Two wood-board front panels meet in the middle of a bench, and something must hold and hide their joint.

- The panels are 9 mm thick and 732 mm high, with a 7 mm gap between them. They have no holes along this joint.
- Behind the gap stands a 50 mm square steel tube between two rails of the same size.
- The rails have M6 threads on the gap's centre line, 25 and 707 mm above the panels' lower edge.
- Both inner edges must be pressed against the tube, and must come free for access to the bench's inside.
- The bench top overhangs the panels' face by 5 mm, directly above them.
- People work against this front all day.
- Yearly need: 300.

The gap is wide enough for an M6 screw to pass between the panels. One strip over the joint can therefore clamp both edges with two screws, and neither board needs a hole.

I make it 50 mm wide, like the tube behind. It then overlaps each panel by 21.5 mm, and the boards are gripped between two equal faces. It starts level with the panels' lower edge and is 731 mm high, 1 mm less than the panels. Two 6.6 mm holes sit 25 mm from the lower end and 24 mm from the upper, in line with the rails' threads.

At the panels' full 732 mm, the strip's upper end would have no clearance under the bench top. Its holes let it drop by only 0.3 mm, and the powder coat takes up most of that, so a thread that sits slightly high would make it jam there. That is why the upper end stops 1 mm lower. The last 1 mm of the joint stays open, but is hidden close under the top's overhang.

Mild steel 3 mm thick stays within the top's 5 mm overhang. The outline is laser-cut with 3 mm corners. The edges of the front are then broken, because clothes and hands rub along them, and the strip is powder coated. With two screws out, both inner edges are free.

The model, in CadQuery:

```python
"""Panel strip. It clamps the inner edges of both panels to the upright.

y is the height above the floor: the panels' lower edge lies at y = 150. The strip's back lies on z = 0."""

import cadquery as cq

CLEARANCE = {2.5: 2.9, 3: 3.4, 4: 4.5, 5: 5.5, 6: 6.6, 8: 9, 10: 11}
BENCH_HEIGHT = 900
TOP_THICK = 18
RAIL = 50
FRAME_TOP = BENCH_HEIGHT - TOP_THICK
RAIL_Z = (FRAME_TOP - RAIL / 2, 175)
GUSSET_THICK = 3
PANEL_BOTTOM = RAIL_Z[1] - RAIL / 2
STRIP_GAP = 1  # under the bench top, for the powder coat and a thread that sits high

strip = (
    cq.Workplane("XY")
    .box(RAIL, FRAME_TOP - STRIP_GAP - PANEL_BOTTOM, GUSSET_THICK, centered=(True, False, False))
    .translate((0, PANEL_BOTTOM, 0))
    .edges("|Z")
    .fillet(3)
    .faces(">Z")
    .workplane(origin=(0, 0, 0))
    .pushPoints([(0, z) for z in RAIL_Z])
    .hole(CLEARANCE[6])
)

result = strip
```
